- Upright shaft at the centre of a gramophone's mainspring: winding turns it, and the spring pulls back on it.
- Heights from the lower motor plate's inner face. Bushes of 8 mm bore: the lower from -3 to a thrust face at 2 mm, the upper from a thrust face at 91 to 96 mm.
- Spring barrel and its wheel turn freely on it, bores 10 mm. The wheel lies at 11 to 15 mm, the spring space at 15 to 58 mm, the barrel's end at 58 to 59.2 mm.
- A winding gear, bore 10 mm, lies at 67 to 90.7 mm, with a 3 mm cross pin at 83.85 mm.
- The spring is 40 x 0.6 mm strip. Its softened inner end must unhook endwise and can't be bent tighter than 2.4 mm inside.
- Torque: 3.4 N m at full wind, 23 N m if the crank is forced.
- 400 a year, oiled.

Forcing the crank governs the strength. At the 9.95 mm seat, 23 N m gives 16 × 23,000 / (π × 9.95³) = 119 MPa of shear, and the pin hole raises that locally, so I turn the shaft from tempered 42CrMo4.

The 7.95 mm journals run in the bushes. Shoulders at 2 and 90.7 mm leave 0.3 mm of end play. The 9.95 mm seats carry barrel, wheel and gear, with small chamfers at their outer ends.

Between them is a 20 mm core, 42.4 mm long in the 43 mm spring space. The spring's end hooks into a groove 2 mm wide, whose pulling edge is rounded to 2.4 mm to suit the strip's bend. The groove runs out at both ends of the core, so the hook slides in endwise. Its floor is 5.1 mm from the axis, just outside the seats, which therefore stay round. A 3 mm hole takes the gear's pin.

The model, in FreeCAD:

```python
"""Arbor. The lower motor plate's inner face, from which the brief gives heights, is at z = 50 here."""

import math
import FreeCAD as App
import Part
from FreeCAD import Vector

PLAY = 0.05
END_PLAY = 0.3
BREAK = 0.3
LOWER_Z = 50
UPPER_Z = 143
PLATE = 3
JOURNAL = 8
FLANGE = 2
PIN = 3
WINDING_WHEEL_WIDTH, WINDING_WHEEL_ABOVE = 10, 13.7
MAIN_WHEEL_WIDTH, MAIN_WHEEL_BORE = 4, 10
MAIN_Z = 63
CRANK_Z = 122
BARREL_DEPTH = 43
CORE_D = 20
HOOK_NOSE, HOOK_RAKE, HOOK_SLOT, HOOK_FLOOR = 2.4, 25, 2, 5.1  # the inner end hooks round the undercut edge of a groove in the core

SHAFT = JOURNAL - PLAY
BARREL_Z = MAIN_Z + MAIN_WHEEL_WIDTH / 2 + BARREL_DEPTH
NOSE_Y = (CORE_D / 2 - HOOK_NOSE) * math.sin(math.radians(HOOK_RAKE))

core_z, top, seat = BARREL_Z - BARREL_DEPTH + 2 * END_PLAY, UPPER_Z - FLANGE - END_PLAY, MAIN_WHEEL_BORE - PLAY
slot_y = NOSE_Y - HOOK_NOSE

slot = Part.makeBox(CORE_D, HOOK_SLOT, BARREL_Z - core_z, Vector(HOOK_FLOOR, slot_y - HOOK_SLOT, core_z))
core = Part.makeCylinder(CORE_D / 2, BARREL_Z - core_z, Vector(0, 0, core_z)).cut(slot)
nose = Vector(CORE_D / 2, slot_y, (core_z + BARREL_Z) / 2)
nose_edge = min(core.Edges, key=lambda e: e.CenterOfMass.distanceToPoint(nose))
core = core.makeFillet(HOOK_NOSE, [nose_edge])

# the journals and the seats have a lead-in at their outer ends
bottom, shoulder, end = LOWER_Z - PLATE - 1, LOWER_Z + FLANGE, UPPER_Z + PLATE + 1
profile = [
    (0, bottom),
    (SHAFT / 2 - BREAK, bottom),
    (SHAFT / 2, bottom + BREAK),
    (SHAFT / 2, shoulder),
    (seat / 2 - BREAK, shoulder),
    (seat / 2, shoulder + BREAK),
    (seat / 2, top - BREAK),
    (seat / 2 - BREAK, top),
    (SHAFT / 2, top),
    (SHAFT / 2, end - BREAK),
    (SHAFT / 2 - BREAK, end),
    (0, end),
    (0, bottom),
]
shaft = Part.Face(Part.makePolygon([Vector(r, 0, z) for r, z in profile])).revolve(
    Vector(0, 0, 0), Vector(0, 0, 1), 360
)

pin_z = CRANK_Z + (WINDING_WHEEL_WIDTH + WINDING_WHEEL_ABOVE) / 2
cross_hole = Part.makeCylinder(PIN / 2, 30, Vector(-15, 0, pin_z), Vector(1, 0, 0))

result = shaft.fuse(core).cut(cross_hole)
Part.show(result)
```
